Close the 27 mm access hole in the side of a burette's hood, so that splashes stay out and nobody turns the stopcock's nut by accident. The hood is an upright drum of 31 mm outer radius with a wall 3 mm thick; behind the hole, on the same axis, the nut turns within a 22 mm circle and reaches out to 31.2 mm from the drum's axis. The cover carries no load, but it must stay on in daily use at 4 to 50 °C, with drips of ethanol, dilute acid and alkali, and come off by hand without a tool whenever the stopcock is loosened for cleaning; 3,000 a year.

A soft plug does this in one piece, so it is moulded in TPE. The barb can then be stripped from a plain two-plate mould.

The drum's curve does most of the work. A flat rim of 14.9 mm radius touches it only above and below the hole. At the two sides the wall falls back by nearly 4 mm, and there fingers get behind the rim to pull.

The skirt is 8 mm deep for the same reason. At the sides the wall's inner edge lies about 6.5 mm behind the rim, and there the barb springs out behind it. It stands 0.4 mm beyond the skirt, and its slanted end leads it in. The skirt itself is slightly larger than the hole, so it sits without rattling.

The inside is hollow, 24 mm across, which leaves 1 mm round the nut's wings. The face stays 0.5 mm clear of the nut's end, so the cover doesn't drag when the stopcock turns.

The part in FreeCAD (millimetres):

```python
"""Cock cover. Z points outward along the hole's axis; z = 0 is the back of the rim, 31 mm from the drum's axis."""

import math

import FreeCAD as App
import Part
from FreeCAD import Vector

COVER_BORE = 27


def outline(*points):
    """A closed face in the XZ plane through (x, z), or (x, z, corner radius)."""
    corners = [Vector(p[0], 0, p[1]) for p in points]
    starts, ends, arcs = [], [], []
    for i, (x, z, *radius) in enumerate(points):
        corner = corners[i]
        start = end = corner
        arc = None
        if radius:
            back = (corners[i - 1] - corner).normalize()
            ahead = (corners[(i + 1) % len(corners)] - corner).normalize()
            half = back.getAngle(ahead) / 2
            inward = (back + ahead).normalize()
            trim = radius[0] / math.tan(half)
            start = corner + back * trim
            end = corner + ahead * trim
            middle = corner + inward * (radius[0] / math.sin(half) - radius[0])
            arc = Part.Arc(start, middle, end).toShape()
        starts.append(start)
        ends.append(end)
        arcs.append(arc)

    edges = []
    for i, arc in enumerate(arcs):
        if arc:
            edges.append(arc)
        edges.append(Part.LineSegment(ends[i], starts[(i + 1) % len(starts)]).toShape())
    return Part.Face(Part.Wire(edges))


r = COVER_BORE / 2 + 0.1
# where the hood curves away, fingers get behind the cover's rim and the barb springs out behind the wall
cover = outline(
    (0, 2.4), (r + 1.2, 2, 1.2), (r + 1.3, 0), (r, 0), (r, -6.1),
    (r + 0.4, -6.5), (r - 0.5, -8), (r - 1.4, -8), (r - 1.6, 0.7), (0, 0.7),
).revolve(Vector(0, 0, 0), Vector(0, 0, 1), 360)

result = cover
Part.show(result)
```
